This is the last gear in a toy robot's drive. It turns the track wheel's axle with up to 0.064 N m. Distances count inward from the outer face of the motor case's end wall.

- 0 to 2.3 mm: end wall, a plain bearing. 9.8 to 11.4 mm: an inner rib, the second bearing. Both are ABS and split along the axis.
- Driving pinion: acetal, 9 teeth, module 0.5, 20 degrees, profile shift +0.4, 10.5 mm away, from 2.6 to 7.3 mm. The ratio is 33 to 9.
- From 7.3 to 9.5 mm a neighbouring wheel comes within 1.95 mm of this axis.
- The axle enters from outside, 5.9 mm deep. It is a cross, 4.75 mm over 1.85 mm arms, ending in two sprung prongs. Each prong has a notch whose floor lies 1.0 to 1.4 mm from its tip, 4.05 mm across the pair; its sides slope out to the full 4.75 mm at 0.65 and 2.2 mm from the tip.
- The axle must latch in any of its four positions.

Thirty-three teeth with a shift of -0.4 match the pinion at 10.5 mm. The teeth are 3.6 mm wide and lie wholly within the pinion. At full torque they carry 64 / 8.25 = 7.8 N.

The axle needs a socket, so the outer journal is a hub of 7.2 mm, with 1.2 mm of wall round a 4.8 mm cross. On the inner side the neighbouring wheel leaves little room. A neck of 3.2 mm passes it with 0.35 mm to spare and ends in a 2.2 mm spigot. Shoulders at both bearings limit the end play.

Each arm of the socket narrows to 4.15 mm over a 0.5 mm catch with a ramp in front. All four arms have one, so the prongs latch however the axle is turned. Four windows from the inner side free the catches, which lets plain blades in the mould form them.

Injection-moulded acetal can run dry against its like at such light loads, though wear is to be tested, and it springs a little at the catches.

The model, in CadQuery:

```python
"""Output gear. Last wheel, with a spigot for the inner bearing and a hub whose cross socket grips the axle over its whole depth.

z = 0 is the teeth's inner face, 6.8 mm in from the end wall's outer face, and +Z points outward.
OUTPUT_X, SOCKET_X, CASE_X and MID_RIB count outward from the robot's middle."""

import cadquery as cq
from math import acos, cos, pi, radians, sin, tan

U = 8
CROSS_D, CROSS_ARM, LEAD_IN = 4.8, 1.83, 0.4  # grips the axle's flanks by 0.02 mm, so the moulds of gear and axle must hold 0.01 mm
PRONG_GAP = 2
CATCH_D = 4.15
CATCH_L = 0.5
CATCH_RAMP = 0.7
MODULE = 0.5
WHEEL_Z = 33
SHIFT = 0.4
BACKLASH = 0.1
WHEEL_TIP = 17.1
OUTPUT_T = 3.6
OUTPUT_X = 36.9
HUB_D, RIM_D, SPIGOT_D, SPIGOT_NECK, SOCKET_X = 7.2, 12.2, 2.2, 3.2, 37.8
RUN_PLAY = 0.25
CASE_X = 43.7
END_WALL = 2.3
MID_RIB = (32.3, 33.9)


def turned(points):
    """A solid of revolution about Z from (radius, z) corners."""
    return cq.Workplane("XZ").polyline(points).close().revolve(360, (0, 0, 0), (0, 1, 0))


def cross_hole(*levels):
    """A cross hole along Z through (z, play) levels: it grips where the play is 0, and has a lead-in elsewhere."""
    profile = [(CROSS_ARM / 2 + play, z) for z, play in levels] + [(-CROSS_ARM / 2 - play, z) for z, play in reversed(levels)]
    arms = [cq.Workplane(plane).polyline(profile).close().extrude(U / 2, both=True) for plane in ("XZ", "YZ")]
    envelope = turned([(0, levels[0][0]), *[(CROSS_D / 2 + play, z) for z, play in levels], (0, levels[-1][0])])
    return arms[0].union(arms[1]).intersect(envelope)


def gear_outline(teeth, shift, tip_d, backlash):
    """Involute teeth of 20 degrees, one of them on +X."""
    pressure, pitch_r = radians(20), MODULE * teeth / 2
    base_r, root_r = pitch_r * cos(pressure), pitch_r + MODULE * (shift - 1.25)
    involute = lambda a: tan(a) - a
    thick = MODULE * (pi / 2 + 2 * shift * tan(pressure)) - backlash
    half = lambda r: thick / 2 / pitch_r + involute(pressure) - involute(acos(min(base_r / r, 1)))
    radii = (root_r, max((root_r + tip_d / 2) / 2, pitch_r - 0.2), tip_d / 2)
    corners = []
    for k in range(teeth):
        middle = 2 * pi * k / teeth
        corners += [[(r * cos(middle + way * half(r)), r * sin(middle + way * half(r))) for r in radii[::-way]] for way in (-1, 1)]
    outline = cq.Workplane("XY").moveTo(*corners[-1][-1])
    for start, mid, end in corners:
        outline = outline.lineTo(*start).threePointArc(mid, end)
    return outline.close()


shoulder = MID_RIB[1] + RUN_PLAY - OUTPUT_X
floor, mouth = SOCKET_X - OUTPUT_X, CASE_X - OUTPUT_X
catch = OUTPUT_T / 2 + CATCH_L

wheel = gear_outline(WHEEL_Z, -SHIFT, WHEEL_TIP, BACKLASH).extrude(OUTPUT_T)
collar = (
    cq.Workplane("XY", origin=(0, 0, OUTPUT_T))
    .circle(HUB_D / 2 + 1)
    .extrude(CASE_X - END_WALL - RUN_PLAY - OUTPUT_X - OUTPUT_T)
)
hub = cq.Workplane("XY").circle(HUB_D / 2).extrude(mouth)
recess = turned([(HUB_D / 2, 0), (HUB_D / 2 + 0.1, OUTPUT_T / 2), (RIM_D / 2 - 0.1, OUTPUT_T / 2), (RIM_D / 2, 0)])
spigot = turned([(0, 0), (0, MID_RIB[0] - OUTPUT_X), (SPIGOT_D / 2, MID_RIB[0] - OUTPUT_X), (SPIGOT_D / 2, shoulder), (SPIGOT_NECK / 2, shoulder), (SPIGOT_NECK / 2, 0)])

narrowing = turned([(CATCH_D / 2, 0), (CATCH_D / 2, catch), (HUB_D / 2, catch + CATCH_RAMP * (HUB_D - CATCH_D) / (CROSS_D - CATCH_D)), (HUB_D / 2, 0)])
socket = cross_hole((floor, 0), (mouth - LEAD_IN, 0), (mouth, LEAD_IN * 0.7)).cut(narrowing)
# The socket narrows toward its floor; a window from the inner side leaves a catch in each of its arms, so that the axle's prongs snap in however it is turned
windows = (
    cq.Workplane("XY")
    .polarArray((SPIGOT_NECK + HUB_D) / 4 + 0.2, 0, 360, 4)
    .rect((HUB_D - SPIGOT_NECK) / 2 + 0.2, PRONG_GAP)
    .extrude(OUTPUT_T / 2)
)

result = wheel.union(collar).union(hub).cut(recess).union(spigot).cut(socket).cut(windows)
```
